Every return lead in a drone's 50 V supply meets at one conductor beside the converter.

- Datum: the converter's M5 minus terminal, in plan.
- Five more M5 terminals, at the same level: (14, 5), (28, 5), (42, 5), (14, 20) and (28, 20) mm.
- The battery's return is at (42, 5). The motors and a control board use the others, and one motor returns at the converter's own terminal.
- The converter's case is a wall at x = -8.
- The positive bar ends at y = -16, near x = 45.
- Current: 120 A steady from the converter, and 220 A in short peaks from the battery.
- Dry, with vibration. 150 pieces a year.

Six level terminals call for one flat piece. Laser-cut copper, tumbled, needs no tool and no bend.

I draw it as strips 14 mm wide between the terminals, each with a round end. At the converter the end reaches 7 mm from its screw and so clears the case by 1 mm. The terminals are also 14 mm apart, so the two short strips to the back row touch along their sides and join into one broad plate, which helps where the motor returns gather.

At 2.5 mm thick, the narrowest section beside a 5.5 mm hole is 21 mm². That means 5.6 A/mm² for the converter's 120 A and about 10 for the battery's short peaks. The near edge lies at y = -2, which keeps 14 mm of air to the positive bar.

The part in CadQuery (millimetres):

```python
"""Minus bar, in the drone's own coordinates: the converter's minus terminal, the brief's datum, is at (98, 50)."""

import math

import cadquery as cq

BAR_COPPER_T = 2.5
OUTPUTS = [(98, -42), (98, 50)]  # the converter's plus and minus
RETURNS = [(112, 55), (126, 55), (140, 55), (112, 70), (126, 70)]
BUSBAR_W = 14
CLEAR = {3: 3.4, 4: 4.5, 5: 5.5}  # clearance holes
runs = [(OUTPUTS[1], RETURNS[0]), (RETURNS[0], RETURNS[2]), (RETURNS[0], RETURNS[3]), (RETURNS[1], RETURNS[4])]
holes = [OUTPUTS[1], *RETURNS]

outline = cq.Sketch()
for (x0, y0), (x1, y1) in runs:
    length = math.hypot(x1 - x0, y1 - y0)
    angle = math.degrees(math.atan2(y1 - y0, x1 - x0))
    outline = outline.push([((x0 + x1) / 2, (y0 + y1) / 2)]).slot(length, BUSBAR_W, angle=angle).reset()
outline = outline.clean()

result = (
    cq.Workplane("XY")
    .placeSketch(outline)
    .extrude(BAR_COPPER_T)
    .pushPoints(holes)
    .circle(CLEAR[5] / 2)
    .cutThruAll()
)
```
